A servo in a dry hull turns a fork in the flooded tail. This part joins them through the hull's end wall. Distances are from the wall's wet face, aft positive.

- Servo coupler: 6 mm bore, from -52 to -42 mm, with an M3 set screw at -47 mm.
- Two bearings, 6 x 15 x 5 mm, from -17.5 to -7.5 mm. They also hold the part lengthwise, by a bought 0.7 mm clip on each side.
- Two lip seals for 6 mm run between 5 and 17 mm. They are pushed on over the wet end, which a thin fitting sleeve covers meanwhile.
- A plain bush of 6.15 mm bore, from 273 to 288 mm.
- Fork: 5 mm thick, from 290 to 295 mm, with a 4.5 mm square hole and an M4 nut behind it. Nothing may pass 302 mm.
- 2 N m in use, 3 N m when the servo stalls; 2.0 MPa of seawater on the wet end.
- 48 a year.

Seals and bearings both want a true 6 mm surface, so the part starts as ground 316 bar and keeps that diameter over most of its 352.5 mm. Grooves and thread are turned; the flat and the square are milled.

The wet end must pass through the seals, so nothing there is larger than 6 mm. The square is 4.44 mm with flats held to ±0.02 mm, its shoulders have a lead-in, and an M4 thread follows. The lead-in breaks only the middle 2.6 mm of each shoulder's 4 mm edge; the rest is sharp, so the seals must not go on without the fitting sleeve.

The square is also the weakest section: 4.81 × 3,000/4.44³ = 165 MPa in shear at stall. Annealed 316 yields near 120, so the bar must be cold-drawn.

Two grooves of 5 mm diameter take the clips. The sea pushes the shaft inward with 2.0 × 28.3 = 57 N, which they pass to the bearings. A flat 0.5 mm deep and 11 mm long receives the set screw.

The slender shaft has a price: it twists about 4° at 2 N m.

The part in build123d (millimetres):

```python
"""Steering shaft. Its origin is the dry end, 52 mm inside the wall's wet face, and z runs aft.
TAIL_SEAM, REAR_WET, COUPLER_AT, FORK_AT and the shaft's two ends are distances aft of the vehicle's nose; the wet face is REAR_WET, 2330."""

from collections import namedtuple
from build123d import *

COARSE = {3: 0.5, 4: 0.7, 5: 0.8, 6: 1, 8: 1.25}
TAIL_SEAM = 2320
QUARTERS = (0, 90, 180, 270)
FORK_AT = 2620
FORK_THICK = 5
FORK_SQUARE = 4.5
FORK_PLAY = 0.03
SHAFT_SQUARE = FORK_SQUARE - 2 * FORK_PLAY
REAR_WET = TAIL_SEAM + 10
Gland = namedtuple("Gland", "shaft pilot flange body bearing seal circlip seal_circlip clip o_ring screw screw_r angles")
CARTRIDGE = Gland(6, 20, 35, 21, (15, 5), (16, 5), (15.7, 1.1, 1, 3.7), (16.8, 1.1, 1, 3.8), (5, 11, 0.7), (17.5, 1.5, 2), 3, 14, (90, 270))
BEARINGS_FROM = -17.5
COUPLER_AT = 2277
SHAFT_FLAT = (0.5, 11)
SQUARE_LEAD = 0.3
STEER_SHAFT_FROM = COUPLER_AT + 1
STEER_SHAFT_TO = 2630.5


def clip_seats(g):
    """Where the two clips on the shaft begin, on either side of the bearings."""
    return BEARINGS_FROM - g.clip[2], BEARINGS_FROM + 2 * g.bearing[1]


def shaft_grooves(g, start):
    return [(REAR_WET - start + z + g.clip[2] / 2 + side * 0.05, g.clip[2] + 0.1, g.clip[0] / 2) for z, side in zip(clip_seats(g), (1, -1))]


def outline(points, plane=Plane.XY):
    """A closed sketch through the points; a third number is the radius of the arc that ends at that point (positive: clockwise)."""
    with BuildSketch(plane, mode=Mode.PRIVATE) as sketch:
        with BuildLine():
            for a, b in zip(points, [*points[1:], points[0][:2]]):
                if len(b) > 2:
                    RadiusArc(a[:2], b[:2], b[2])
                elif a[:2] != b:
                    Line(a[:2], b)
        make_face()
    return sketch.sketch


def turn(profile, axis=Axis.Z, mode=Mode.ADD):
    revolve(outline(profile, Plane.XY if axis == Axis.X else Plane.ZX), axis, mode=mode)


def groove(middle, width, floor, mouth, axis=Axis.Z):
    turn([(middle - width / 2, floor), (middle + width / 2, floor), (middle + width / 2, mouth), (middle - width / 2, mouth)], axis, Mode.SUBTRACT)


def ground_shaft(g, start, end, thread, shoulder):
    """A length of ground bar: a flat for the coupling's set screw, two clip grooves, and a thread at the wet end."""
    r = g.shaft / 2
    turn([(0, 0), (0, r - 0.5), (0.5, r), *threaded_end(g, start, end, thread, shoulder)[::-1], (end - start, 0)])
    for middle, width, floor in (*shaft_grooves(g, start), thread_relief(start, thread, shoulder)):
        groove(middle, width, floor, g.shaft)
    with Locations((r - SHAFT_FLAT[0], 0, 0)):
        Box(g.shaft, g.shaft, SHAFT_FLAT[1], align=(Align.MIN, Align.CENTER, Align.MIN), mode=Mode.SUBTRACT)


def threaded_end(g, start, end, thread, shoulder):
    return [(end - start, thread / 2 - 0.6), (end - start - 0.6, thread / 2), (shoulder - start, thread / 2),
            (shoulder - start, g.shaft / 2 - 0.3), (shoulder - start - 0.8, g.shaft / 2)]


def thread_relief(start, thread, shoulder):
    width = {4: 1.1, 8: 2}[thread]
    return shoulder - start + width / 2, width, round(thread / 2 - 0.68 * COARSE[thread], 1)


STEER_SHAFT = (CARTRIDGE, STEER_SHAFT_FROM, STEER_SHAFT_TO, 4, FORK_AT + FORK_THICK - 1)

with BuildPart() as shaft:
    ground_shaft(*STEER_SHAFT)
    with BuildSketch(Plane.XY.offset(FORK_AT - STEER_SHAFT_FROM)):  # the square that drives the fork
        Circle(CARTRIDGE.shaft)
        Rectangle(SHAFT_SQUARE, SHAFT_SQUARE, mode=Mode.SUBTRACT)
    extrude(amount=FORK_THICK, mode=Mode.SUBTRACT)
    r, z = CARTRIDGE.shaft / 2, FORK_AT - STEER_SHAFT_FROM
    for a in QUARTERS:  # a lead-in for the seals on each shoulder
        extrude(outline([(r - SQUARE_LEAD, z), (r + SQUARE_LEAD, z), (r + SQUARE_LEAD, z - 2 * SQUARE_LEAD)], Plane.XZ.rotated((0, 0, a))), r, both=True, mode=Mode.SUBTRACT)

result = shaft.part
```
